A glass-polyester post, 40 mm high, insulates a busbar and needs an M8 thread at each end, moulded in and flush with the end face. The post is 30 mm across at its ends and at its middle rib, and 24 mm from 11 to 16 mm inward, at least 8 mm of moulding must stay between the two threaded pieces, and no moulding compound may get into the threads. Each screw reaches up to 9 mm deep and is tightened to 17.5 Nm, and a short circuit pushes the post with 390 N at 45 mm from its foot, which pulls on the thread with 390 x 45/15 = 1,170 N; 16,000 pieces are needed a year.

This piece must neither turn nor pull out of brittle moulding. I turn it from 14 mm C360 brass bar, which cuts fast and taps cleanly.

A groove 3 mm wide and 11 mm across lies at mid-length. The moulding fills it and holds on a shoulder of 59 mm², at 1,170/59 = 20 MPa. The two lands beside it are knurled against turning: 17.5 Nm at 7 mm radius is 2,500 N, over about 530 mm² of land, or 4.7 MPa.

The length is 16 mm, so two of them leave 8 mm of moulding in the 40 mm post. At 14 mm across, 5 mm of wall remains at the post's waist. The thread is 11 mm deep for a screw that reaches 9 mm. Its hole ends at 13.2 mm, and the closed floor keeps the compound out. A 1 mm chamfer on the buried end avoids a sharp notch in the moulding.

CAD program (build123d, mm):

```python
"""Insulator insert. Its buried end is at z = 0; the thread opens at z = 16, flush with the post's end face."""

from functools import cache
from build123d import *

INSERT_D, INSERT_L, INSERT_THREAD, INSERT_DRILL, INSERT_GROOVE = 14, 16, 11, (6.8, 13.2), (11, 3)  # knurled, M8
INSERT_LAND, INSERT_CHAMFER = (INSERT_D, (INSERT_L - INSERT_GROOVE[1]) / 2), 1


def stepped(z, *steps):
    """Half section of a turned piece that starts at z; each step is a diameter and a length."""
    points = [(0, z)]
    for d, length in steps:
        points += [(d / 2, z), (d / 2, z + length)]
        z += length
    with BuildSketch(Plane.XZ) as half:
        Polygon(*points, (0, z), align=None)
    return half.sketch


def insert_section():
    """The buried end is chamfered, so that it leaves no notch in the moulding."""
    steps = stepped(0, INSERT_LAND, INSERT_GROOVE, INSERT_LAND)
    return chamfer(steps.vertices().group_by(Axis.Z)[0].sort_by(Axis.X)[-1], INSERT_CHAMFER)


@cache
def make_insulator_insert():
    section = insert_section()
    with BuildPart() as insert:
        revolve(section, Axis.Z)
        revolve(stepped(INSERT_L, (8, -INSERT_THREAD), (INSERT_DRILL[0], INSERT_THREAD - INSERT_DRILL[1])), Axis.Z, mode=Mode.SUBTRACT)
    return insert.part


result = make_insulator_insert()
```
